The lid closes a servo drive's electronics box and carries its connectors and upper board. Origin: on the motor axis, under the lid's middle; y runs rearward.

- Housing: 67 x 143, seam at z = 69; bay 59 x 135, corner radii 10 in front, 14 behind; M3 threads at (±30.5, ±68.5). A 1.2 mm O-ring in a groove of its rim, centred 2 mm outside the bay, seals against the lid's flat underside.
- Board: 54 x 125 x 1.6, upper face at z = 70.3, M3 screws at x = ±22.5, y = -59, -29.5 and 29.5. Its pins enter sockets 5 mm before the lid seats, and only one way round.
- M23 connector: 20 mm neck at (-15.5, -0.5), M2.5 screws on a 19.8 mm square.
- M14 threads at (18, ±14.5) and (±12.5, 53); M16 at (0, -55); 3 mm light pipes at x = -6, 0 and 6, y = -40.
- Contacts reach 14 mm below the top face and 1.2 mm below the board.
- IP54; 300 a year.

The contacts set the height. The board's underside is at z = 68.7, so the top face must stand at 68.7 - 1.2 + 14 = 81.5.

At 300 a year the lid is milled from 6061-T6. A 6.5 mm lip enters the bay 1.5 mm before the pins meet their sockets. It has 0.1 mm of play a side and copies the bay's unlike corners, so the lid cannot go on backwards. The lip is 1.4 mm thick, which leaves the board 1 mm a side.

The ceiling is 6 mm thick. That gives the connector threads their hold and keeps the M2.5 holes blind: 4.2 mm of thread, with over 0.6 mm left under the drill point, so no water follows the screws.

Six lugs stand out from the side walls down to the board, each with an M3 thread. The four corner screws sit in 8 mm notches, 3 mm deep.

The part in CadQuery (millimetres):

```python
"""Lid."""

import math
import cadquery as cq

PITCH = {2.5: 0.45, 3: 0.5}
CLEARANCE = {3: 3.4}
DRILL_POINT = 140
WIDTH = 67
CORNER_R = 2
BOX_Y = 91
REAR_Y = 234
SEAM_Z = 69
TOP_Z = 81.5
WALL = 4
BOSS_Z = 41.5
BOSS_W = 8
BOSS_R = 3.5
BAY_R, BAY_REAR_R = 10, 14  # unlike corners, so that the lid enters one way only
LID_T, LIP_H, LIP_W, LIP_PLAY = 6, 6.5, 1.5, 0.1  # the lip guides the lid before its plugs meet
LID_CHAMFER = 0.5
LID_SCREW_IN = 3
LID_NOTCH_D = 8
LID_NOTCH_H = 3
BOX_L, BOX_MIDDLE_Y = REAR_Y - BOX_Y, (BOX_Y + REAR_Y) / 2
BAY_W, BAY_L = WIDTH - 2 * WALL, BOX_L - 2 * WALL
PLUG_AT = (0, 107.5)
PLUG_THREAD = 16
LAMPS_AT = [(x, 122.5) for x in (-6, 0, 6)]
LAMP_D = 3
M23_AT = (-15.5, 162)
M23_HOLES = 19.8
M23_PANEL_D = 20
M23_THREAD_L = 4.2
IO_AT, SERVICE_AT, BUS_OUT_AT, BUS_IN_AT = (18, 148), (18, 177), (12.5, 215.5), (-12.5, 215.5)
M12_THREAD = 14
BOARD_T = 1.6
BOARD_Y = 99
STANDOFF_L = 12
STANDOFF_X = 22.5
LUG_ROWS = (4.5, 34, 93)  # from the boards' front edge; the bus board hangs on lugs in the lid
BUS_Z = BOSS_Z + 2 * (BOARD_T + STANDOFF_L)


def four(x, y):
    return [(x, y), (-x, y), (-x, -y), (x, -y)]


def rounded_rectangle(w, h, r, y=0):
    """Corners (x, y, radius), counter-clockwise."""
    return [(a, y + b, r) for a, b in four(w / 2, h / 2)]


def grown(corners, by):
    return [(x + by * math.copysign(1, x), y + by * math.copysign(1, y), r + by) for x, y, r in corners]


def outline(corners):
    points = [(x, y) for x, y, r in corners]
    sketch = cq.Sketch().polygon(points + points[:1])
    for radius in sorted({r for x, y, r in corners}):
        places = [(x, y) for x, y, r in corners if r == radius]
        sketch = (
            sketch.reset()
            .vertices()
            .filter(lambda v: any(math.dist(p, (v.Center().x, v.Center().y)) < 1e-6 for p in places))
            .fillet(radius)
        )
    return sketch.reset()


def prism(corners, z, height):
    return cq.Workplane("XY", origin=(0, 0, z)).placeSketch(outline(corners)).extrude(height)


def point_length(d, angle=DRILL_POINT):
    return d / 2 / math.tan(math.radians(angle / 2))


def drilled_depth(thread, depth):
    return depth + 1.5 * PITCH[thread] + 0.1


def blind_hole(d, depth, drill, drilled):
    """A hole from z = 0 down, tapped or reamed to d, with the drill's run-on and point under it."""
    steps = [(d, 0), (d, -depth), (drill, -depth), (drill, -drilled), (0, -drilled - point_length(drill)), (0, 0)]
    return (
        cq.Workplane("XZ")
        .polyline([(w / 2, z) for w, z in steps])
        .close()
        .revolve(360, (0, 0, 0), (0, 1, 0))
    )


def tapped_hole(thread, depth):
    return blind_hole(thread, depth, round(thread - PITCH[thread], 2), drilled_depth(thread, depth))


BOX_OUTLINE = rounded_rectangle(WIDTH, BOX_L, CORNER_R)
BAY_OUTLINE = [(x, y, BAY_REAR_R if y > 0 else BAY_R) for x, y in four(BAY_W / 2, BAY_L / 2)]
LID_SCREWS = four(WIDTH / 2 - LID_SCREW_IN, BOX_L / 2 - LID_SCREW_IN)
LUGS = [(side * STANDOFF_X, BOARD_Y + row - BOX_MIDDLE_Y) for row in LUG_ROWS for side in (-1, 1)]
BOSS_THREAD_L = 5.2


def round_bosses(bosses, outer, front, rear, rear_r):
    """A pocket that leaves a boss standing out from its side at each of a board's screws."""
    inner, rows = STANDOFF_X - BOSS_W / 2, [y for x, y in bosses if x > 0]
    right = [(inner, front), (inner, rows[0] + BOSS_W / 2), (outer, rows[0] + BOSS_W / 2)]
    for y in rows[1:]:
        right += [(outer, y - BOSS_W / 2), (inner, y - BOSS_W / 2), (inner, y + BOSS_W / 2), (outer, y + BOSS_W / 2)]
    right = [(x, y, BOSS_R) for x, y in right] + [(outer, rear, rear_r)]
    return right + [(-x, y, r) for x, y, r in right[::-1]]


def on_lid(place):
    return place[0], place[1] - BOX_MIDDLE_Y


LIP_OUTLINE, LID_ROOM, LUG_Z = grown(BAY_OUTLINE, -LIP_PLAY), grown(BAY_OUTLINE, -LIP_W), BUS_Z + BOARD_T
CEILING_OUTLINE = round_bosses(LUGS, BAY_W / 2 - LIP_W, LIP_W - BAY_L / 2, BAY_L / 2 - LIP_W, BAY_REAR_R - LIP_W)
M12_PLACES = [IO_AT, SERVICE_AT, BUS_OUT_AT, BUS_IN_AT]
M23_SCREWS = [(M23_AT[0] + x, M23_AT[1] + y) for x, y in four(M23_HOLES / 2, M23_HOLES / 2)]

lid = (
    prism(BOX_OUTLINE, SEAM_Z, TOP_Z - SEAM_Z)
    .union(prism(LIP_OUTLINE, SEAM_Z, -LIP_H))
    .faces(">Z or <Z")
    .edges()
    .chamfer(LID_CHAMFER)
)
for corners, ceiling in ((LID_ROOM, LUG_Z), (CEILING_OUTLINE, TOP_Z - LID_T)):
    lid = lid.cut(prism(corners, ceiling, SEAM_Z - LIP_H - ceiling))

lug_hole = tapped_hole(3, BOSS_THREAD_L).rotate((0, 0, 0), (1, 0, 0), 180)
for x, y in LUGS:
    lid = lid.cut(lug_hole.translate((x, y, LUG_Z)))

lid = (
    lid.faces(">Z")
    .workplane(origin=(0, 0, TOP_Z))
    .pushPoints(LID_SCREWS)
    .cboreHole(CLEARANCE[3], LID_NOTCH_D, LID_NOTCH_H)
)
for d, places in ((PLUG_THREAD, [PLUG_AT]), (LAMP_D, LAMPS_AT), (M23_PANEL_D, [M23_AT]), (M12_THREAD, M12_PLACES)):
    lid = (
        lid.faces(">Z")
        .workplane(origin=(0, 0, TOP_Z))
        .pushPoints([on_lid(place) for place in places])
        .hole(d, LID_T)
    )

m23_screw_hole = tapped_hole(2.5, M23_THREAD_L)
for place in M23_SCREWS:
    lid = lid.cut(m23_screw_hole.translate((*on_lid(place), TOP_Z)))

result = lid
```
